The side plate for the horizontal limb of a welded, L-shaped reel arm. Datum: the arm's root on the machine's end, at the underside of the rim; measure outward and up.

A flat bar, 3 mm thick, runs on edge round the whole arm. Its outer faces lie at 0 and 102.5 mm height along the limb, and at 346 and 437 mm outward on the upright. The bar's outer radius is 25 mm at the heel and 13 mm in the inner corner. Your plate closes one side of this rim and is welded to it all round. A second plate continues the upright from a butt seam at 115.5 mm height. A back plate closes the other side, and a bracket takes the root.

The reel weighs 3 kg and hangs 391 mm outward, which also twists the limb with 4 N m. Painted, indoors, 120 a year.

Welding and a plain outline point to S235 plate, laser-cut flat with no bends. At 3.04 mm it is as thick as the rim it is welded to.

The outline stays 1.5 mm inside the rim's outer faces, so the plate covers half of the bar's 3 mm edge. That leaves a step all round for the weld. The limb is therefore 99.5 mm high and 435.5 mm long, with corners of 23.5 mm at the heel and 14.5 mm inside. The inner curve ends exactly at the seam, which keeps the butt weld out of the corner.

Load hardly matters to the plate itself. The reel's moment at the root is 29.4 × 391 = 11.5 N m, and the plate alone would carry it at 2.3 MPa. Its real work is to close the section against twist, so it has no holes.

The part in FreeCAD (millimetres):

```python
"""Supply arm, in the machine's coordinates: outward is -x, up is z. The brief's datum, where the plate meets the root's bracket, lies at x = -374.54, z = 30.5."""

from math import sqrt
import FreeCAD as App
import Part
from FreeCAD import Vector


def about(middle, size):
    return middle - size / 2, middle + size / 2


PLATE = 3.04
BODY_X = 371.5
SUPPLY_X, SUPPLY_Y = -766, -92
SUPPLY_ARM_Z = (30.5, 133)
SUPPLY_LEG = 45.5
SUPPLY_RIM_T = 3
SUPPLY_HEEL, SUPPLY_THROAT, SUPPLY_WEB_Y = 25, 13, (SUPPLY_Y - PLATE, SUPPLY_Y)
SUPPLY_SEAM_Z, WELD_STEP = SUPPLY_ARM_Z[1] + SUPPLY_THROAT, SUPPLY_RIM_T / 2  # the web covers half of the rim, and the weld rounds the step


def supply_outline(inset=0):
    """The arm's edge in x and z, clockwise from the root's foot, closed along the seam."""
    root, z0, z1, crown = -BODY_X - PLATE, SUPPLY_ARM_Z[0] + inset, SUPPLY_ARM_Z[1] - inset, SUPPLY_LEG - inset
    x0, x1 = about(SUPPLY_X, 2 * crown)
    heel, throat = SUPPLY_HEEL - inset, SUPPLY_THROAT + inset
    y = SUPPLY_WEB_Y[0]
    bulge = 1 - sqrt(0.5)  # from the corner to the arc's middle, along x and z, per radius

    foot = Vector(root, y, z0)
    heel_start = Vector(x0 + heel, y, z0)
    heel_middle = Vector(x0 + heel * bulge, y, z0 + heel * bulge)
    heel_end = Vector(x0, y, z0 + heel)
    seam_start = Vector(x0, y, SUPPLY_SEAM_Z)
    seam_end = Vector(x1, y, SUPPLY_SEAM_Z)  # the throat's arc begins at the seam
    throat_middle = Vector(x1 + throat * bulge, y, z1 + throat * bulge)
    throat_end = Vector(x1 + throat, y, z1)
    head = Vector(root, y, z1)

    return Part.Wire([
        Part.LineSegment(foot, heel_start).toShape(),
        Part.Arc(heel_start, heel_middle, heel_end).toShape(),
        Part.LineSegment(heel_end, seam_start).toShape(),
        Part.LineSegment(seam_start, seam_end).toShape(),
        Part.Arc(seam_end, throat_middle, throat_end).toShape(),
        Part.LineSegment(throat_end, head).toShape(),
        Part.LineSegment(head, foot).toShape(),
    ])


result = Part.Face(supply_outline(WELD_STEP)).extrude(Vector(0, PLATE, 0))
Part.show(result)
```
